Design the plate that carries a motor drive's power modules on top and spreads their 1,500 W into 53 cooling fins below. From its centreline, 51 fins 1.2 mm thick stand at 4 mm pitch, with one 2 mm fin at 104.4 mm on each side; all are 330 mm long. Their feet are 3 mm deep, widen by 0.25 mm a side towards the sole and have R0.4 corners, and each must be held against pulling out and sliding. The plate rests on the long rims of a chassis opening 217 x 335 mm, overlapping each by at least 10 mm, within 260 mm of width. Modules need a face flat to 0.05 mm in 100 mm and 9 mm of solid metal for M6 screws, at positions that each customer chooses. The metal reaches 125 °C, and 5,000 plates are needed a year.

The section is constant along the length, so I extrude it in aluminium 6063-T6, with open grooves and a notch in each land between them. Once the fins stand in their grooves, discs run along the notches and squeeze the lands' two jaws onto the feet.

The finished track is a 25-degree vee, 2.6 mm deep. That reaches the foot's widest line, so the jaws close over the whole flare. They end 0.4 mm below the flanges, with R0.25 tips, and clear the chassis rims by about 2.5 mm a side.

At 14 mm thick, the plate keeps 11 mm solid above the 3 mm grooves, enough for the M6 screws. A width of 244 mm overlaps each rim by 13.5 mm when centred.

Swaging bows the plate, so the module face and ends are milled afterwards. The face gets a 0.4 mm chamfer and no holes, since module positions vary.

The model, in build123d:

```python
"""Base. Heat spreader: grooves below, a flange at each side, the module face on top."""

from math import radians, sin, tan
from build123d import *

WIDTH = 244
LENGTH = 330
HEIGHT = 85
BASE_T = 14
EDGE_BREAK = 0.4
FLANGE_R = 0.5
FIN_COUNT = 51  # between the two side fins
FIN_PITCH = 4
FIN_T = 1.2
SIDE_T = 2
FLARE = 0.25  # a foot widens by this a side from the groove's mouth to its floor, a dovetail
SOLE_R = 0.4  # corners of a foot and of its groove's floor
GROOVE_PLAY = 0.1  # the sole's round corners bring it to 0.17
GROOVE_DEPTH = 3
NOTCH_DEPTH = 1.8  # an extruded notch parts each land into two jaws and leads the swaging disc
NOTCH_ANGLE = 10
TRACK_DEPTH = GROOVE_DEPTH - SOLE_R  # the disc spreads the jaws down to the foot's widest line
TRACK_ANGLE = 25  # its rim moves 1.4 times the metal that fills the groove
ROOT_R = 0.3  # root of notch and track
JAW_R = 0.25  # the jaws' round tips lead the foot in
JAW_RISE = 0.4  # squeezed between disc and foot, the jaws grow along the fin
FIN_FREE = HEIGHT - BASE_T
GAP = FIN_PITCH - FIN_T
PACK_W = FIN_COUNT * FIN_PITCH + GAP + 2 * SIDE_T
SEATS_W = PACK_W + GAP
FIN_PLACES = GridLocations(FIN_PITCH, 0, FIN_COUNT, 1).locations
SIDE_PLACES = GridLocations(PACK_W - SIDE_T, 0, 2, 1).locations
UPRIGHT = (Align.CENTER, Align.MIN)


def fin_section(t):
    """A round tip, a smooth blade and the dovetail foot."""
    with BuildSketch() as section:
        with Locations((0, t / 2)):
            Circle(t / 2)
            Rectangle(t, FIN_FREE - t / 2, align=UPRIGHT)
        with Locations((0, FIN_FREE)):
            Polygon((-t / 2, 0), (t / 2, 0), (t / 2 + FLARE, GROOVE_DEPTH), (-t / 2 - FLARE, GROOVE_DEPTH), align=None)
        fillet(section.vertices().group_by(Axis.Y)[-1], SOLE_R)
    return section.sketch


def groove_section(t):
    """The open groove for a fin of thickness t."""
    with BuildSketch() as section:
        Rectangle(t + 2 * FLARE + GROOVE_PLAY, GROOVE_DEPTH, align=UPRIGHT)
        fillet(section.vertices().group_by(Axis.Y)[-1], SOLE_R)
    return section.sketch


def vee_section(depth, angle):
    """The round-rooted vee between the two jaws of a land."""
    half = radians(angle / 2)
    apex = depth - ROOT_R + ROOT_R / sin(half)
    x = (apex + JAW_RISE) * tan(half)
    with BuildSketch() as section:
        Polygon((-x, -JAW_RISE), (x, -JAW_RISE), (0, apex), align=None)
        fillet(section.vertices().sort_by(Axis.Y)[-1], ROOT_R)
    return section.sketch


def seat_section(t, thickness, vee, swaged):
    """The strip of the base that holds one fin: a groove between two jaws."""
    groove = Pos(0, -FIN_FREE) * fin_section(t) if swaged else groove_section(t)
    with BuildSketch() as section:
        Rectangle(t + GAP, thickness, align=UPRIGHT)
        if swaged:
            Rectangle(t + GAP, JAW_RISE, align=(Align.CENTER, Align.MAX))
        add(groove, mode=Mode.SUBTRACT)
        with GridLocations(t + GAP, 0, 2, 1):
            add(vee, mode=Mode.SUBTRACT)
        fillet(section.vertices().group_by(Axis.Y)[0], JAW_R)
    return section.sketch


def base_section(thickness=BASE_T, swaged=True):
    """Two flanges and a row of seats: jaws open as extruded, or closed on the fins' feet."""
    vee = vee_section(TRACK_DEPTH, TRACK_ANGLE) if swaged else vee_section(NOTCH_DEPTH, NOTCH_ANGLE)
    seat, side_seat = (seat_section(t, thickness, vee, swaged) for t in (FIN_T, SIDE_T))
    with BuildSketch() as section:
        with Locations((SEATS_W / 2, 0)):
            Rectangle((WIDTH - SEATS_W) / 2, thickness, align=Align.MIN)
            add(vee, mode=Mode.SUBTRACT)
        fillet(section.vertices().group_by(Axis.Y)[0], FLANGE_R)
        mirror(about=Plane.YZ)
        with Locations(*FIN_PLACES):
            add(seat)
        with Locations(*SIDE_PLACES):
            add(side_seat)
    return section.sketch


swaged = True

section = base_section(swaged=swaged)
with BuildPart() as base:
    with BuildSketch(Plane.XZ):
        add(section)
    extrude(amount=LENGTH / 2, both=True)
    chamfer(base.faces().sort_by(Axis.Z)[-1].edges(), EDGE_BREAK)

result = base.part
```
